We need 400,000 stator sheets a year for the motors of a small quadcopter, ten to a stator. The stack is bonded on a 5.2 mm aluminium tube. Around it turn twelve magnets, 2.4 mm tall, whose inner faces lie on an 11.4 mm circle. Nine coils of 0.25 mm enamelled wire are wound in place over a 0.1 mm epoxy coat. The rotor reaches 65,000 rpm, so the field in the iron reverses at high frequency, and heat can leave only through the tube and the air.

With six pole pairs, 65,000 rpm gives 6 × 65,000 / 60 = 6,500 Hz in the iron. Eddy loss grows with the square of thickness, so the sheet is 0.2 mm, in practice grade NO20; at 0.35 mm that loss would be three times as high. Ten sheets make a 2 mm stack, inside the magnets' 2.4 mm.

At 400,000 a year a progressive die is the natural way to cut electrical steel. The outside is 11 mm, leaving a 0.2 mm air gap. The 5.24 mm bore leaves 0.02 mm a side for adhesive.

The nine teeth are 0.9 mm wide. The iron behind the slots is at least 0.56 mm, more than the half tooth of flux that it carries. Slot mouths are 0.9 mm, or 0.7 mm after coating, so the 0.25 mm wire passes easily. Slot corners have a 0.18 mm radius, which spares the punch and helps the coat cover them.

CAD program (build123d, mm):

```python
"""Lamination."""

import math
from build123d import *

TUBE_D = 5.2
STATOR_D = 11
SLOTS = 9
SHEET_T = 0.2
YOKE_D, TOOTH_W, SHOE_R, SLOT_GAP, SLOT_CORNER_R, GLUE_GAP = 6.4, 0.9, 4.95, 0.9, 0.18, 0.04


def polar(radius, angle):
    return radius * math.cos(math.radians(angle)), radius * math.sin(math.radians(angle))


def face_of(points, plane=Plane.XY, radius=0):
    """A polygon on a plane, its corners rounded."""
    with BuildSketch() as sketch:
        with BuildLine():
            Polyline(*points, close=True)
        make_face()
        if radius:
            fillet(sketch.vertices(), radius)
    face = sketch.sketch.face()
    return plane * (face if face.normal_at().Z > 0 else -face)


def slot_outline():
    """One winding slot about +x."""
    angle = 180 / SLOTS
    flank = [polar(r, angle - math.degrees(math.asin(TOOTH_W / 2 / r))) for r in (YOKE_D / 2 + 0.05, SHOE_R)]
    half = [*flank, (SHOE_R + 0.1, SLOT_GAP / 2), (STATOR_D / 2 + 0.3, SLOT_GAP / 2)]
    return [*half, *((x, -y) for x, y in reversed(half))]


def lamination_outline():
    with BuildSketch() as sketch:
        Circle(STATOR_D / 2)
        Circle((TUBE_D + GLUE_GAP) / 2, mode=Mode.SUBTRACT)
        with PolarLocations(0, SLOTS, 180 / SLOTS):
            add(face_of(slot_outline(), radius=SLOT_CORNER_R), mode=Mode.SUBTRACT)
    return sketch.sketch.face()


with BuildPart() as part:
    extrude(lamination_outline(), amount=SHEET_T)

result = part.part
```
